Two cross members tie the side plates of a small tracked vehicle, whose inner faces are 544 mm apart; one design should serve both places, four a year. The front one sits between plate noses 70 mm high. Two M10 track-tension bolts run fore and aft through it at mid-height, 247 mm each side of the middle, and each may pull 5.7 kN. The rear one lies in a space 99 mm high between batteries and deck rails. At mid-span it carries the lugs of a tilt actuator that pushes with 6 kN, almost level when lowered and steeply upward when raised, 117 mm above the member's axis. It is used indoors, in dust.

The actuator decides the section, because it both bends the member and twists it. Taken as free at its ends, a 50 x 50 x 4 square tube bends with at most about 110 MPa. The twist, some 700 N m shared by two ends, adds 20 MPa of shear, which a closed section takes easily and an open channel would not. S235 yields at 235, so ordinary structural tube is enough, and it welds without special care.

The tube is sawn square to 544 mm to fit between the plates. At the front it leaves 10 mm of plate above and below for the weld. Two 11 mm holes go through both walls at mid-height for the M10 bolts. They lie only 25 mm from the ends, where the bolts' pull bends the tube little. The rear member doesn't need the holes, but they do no harm there, and one drawing covers both.

CAD program (FreeCAD, mm):

```python
"""Cross tube."""

import FreeCAD as App
import Part
from FreeCAD import Vector

X, Y, Z = Vector(1, 0, 0), Vector(0, 1, 0), Vector(0, 0, 1)
SIDES = (-1, 1)  # left, right along x; fore and aft is y
CLEAR = {3: 3.4, 4: 4.5, 5: 5.5, 6: 6.6, 8: 9, 10: 11, 12: 13.5, 16: 16.2, 20: 20.5}


def grid(xs, ys, z=0):
    return [Vector(x, y, z) for x in xs for y in ys]


def both(*sizes):
    return sorted(s * size for size in sizes for s in SIDES)


HULL_Y = 272
CROSS_TUBE = 50
CROSS_WALL = 4
TENSION_T = 20
DOUBLER_T = 15
TENSION_Y = HULL_Y - DOUBLER_T - TENSION_T / 2


def rounded_bar(width, height, radius, length):
    """Solid bar along x, centred on the origin, with rounded long edges."""
    bar = Part.makeBox(length, width, height, Vector(-length / 2, -width / 2, -height / 2))
    return bar.makeFillet(radius, [e for e in bar.Edges if e.BoundBox.XLength > length / 2])


def box_section(width, height, wall, length):
    """Rectangular tube that runs along x."""
    outer = rounded_bar(width, height, wall + 1, length)
    inner = rounded_bar(width - 2 * wall, height - 2 * wall, 1, length)
    return outer.cut(inner)


def drill(shape, diameter, points, way=Z, depth=100):
    return shape.cut([Part.makeCylinder(diameter / 2, depth, point, way) for point in points])


tube = box_section(CROSS_TUBE, CROSS_TUBE, CROSS_WALL, 2 * HULL_Y)
tube = drill(tube, CLEAR[10], grid(both(TENSION_Y), [-CROSS_TUBE / 2]), Y)

result = tube.removeSplitter()
Part.show(result)
```
